The station's cooling water enters and leaves our generator's oil cooler through two pipes. Each pipe needs an end to which the customer can bolt a standard DN25 PN16 flange to EN 1092-1, with a flat gasket between.

On the customer's side, that means four M12 bolts on an 85 mm circle and a raised joint face 68 mm across. On ours, the pipe is stainless steel 304, 33.7 outside with a 3.2 wall, and it ends 3.2 mm behind the joint face.

Water comes at 2 bar and 25 °C, but the joint should deserve its PN16 marking, so reckon with 16 bar. It must not leak or rust through in 25 years in a damp turbine hall. Nothing close by limits its size. We use 100 a year.

The mating flange settles most sizes, so this follows EN 1092-1, type 01: 115 across and 18 thick, with four 14 mm holes on 85 and a raised face of 68 that stands 2 proud. The raised face puts the bolts' force on the gasket alone.

At 16 bar the water can push with at most 1.6·π/4·68² = 5.8 kN, or 1.5 kN a bolt.

The bore is 34.5, as in EN 1092-1. A bore of 34 would leave the 33.7 pipe only 0.3 of play, but such pipe may be sold up to 0.5 over its size, and at 34.2 it wouldn't go in. The pipe's other end is welded into a socket of the cooler's water boss, whose designer is asked to bore that 34.5 too. As the pipe stops 3.2 short of the face, there is a corner inside the bore for a weld that stays behind the gasket. A second weld goes round the pipe at the back.

Stainless 304 matches the pipe, welds to it readily and doesn't rust from the water side. The flange is turned from a sawn slice of bar and drilled. Its outer edges have 1 mm chamfers, and it is tumbled, since fitters handle it.

The part in CadQuery (millimetres):

```python
"""Water flange."""

import cadquery as cq

EDGE = 1
WATER_FLANGE_D, WATER_FLANGE_T, WATER_BOLT_R, WATER_HOLE, WATER_FACE_D, WATER_FACE_T, WATER_FLANGE_BORE = 115, 18, 42.5, 14, 68, 2, 34.5  # EN 1092-1 DN25 PN16

flange = (
    cq.Workplane("XY")
    .workplane(offset=-WATER_FLANGE_T)
    .circle(WATER_FLANGE_D / 2)
    .extrude(WATER_FLANGE_T - WATER_FACE_T)
    .edges("%CIRCLE")
    .chamfer(EDGE)
    .faces(">Z")
    .workplane(origin=(0, 0, 0))
    .circle(WATER_FACE_D / 2)
    .extrude(WATER_FACE_T)
    .faces(">Z")
    .workplane(origin=(0, 0, 0))
    .hole(WATER_FLANGE_BORE)
    .polarArray(WATER_BOLT_R, 45, 360, 4)
    .hole(WATER_HOLE)
)

result = flange
```
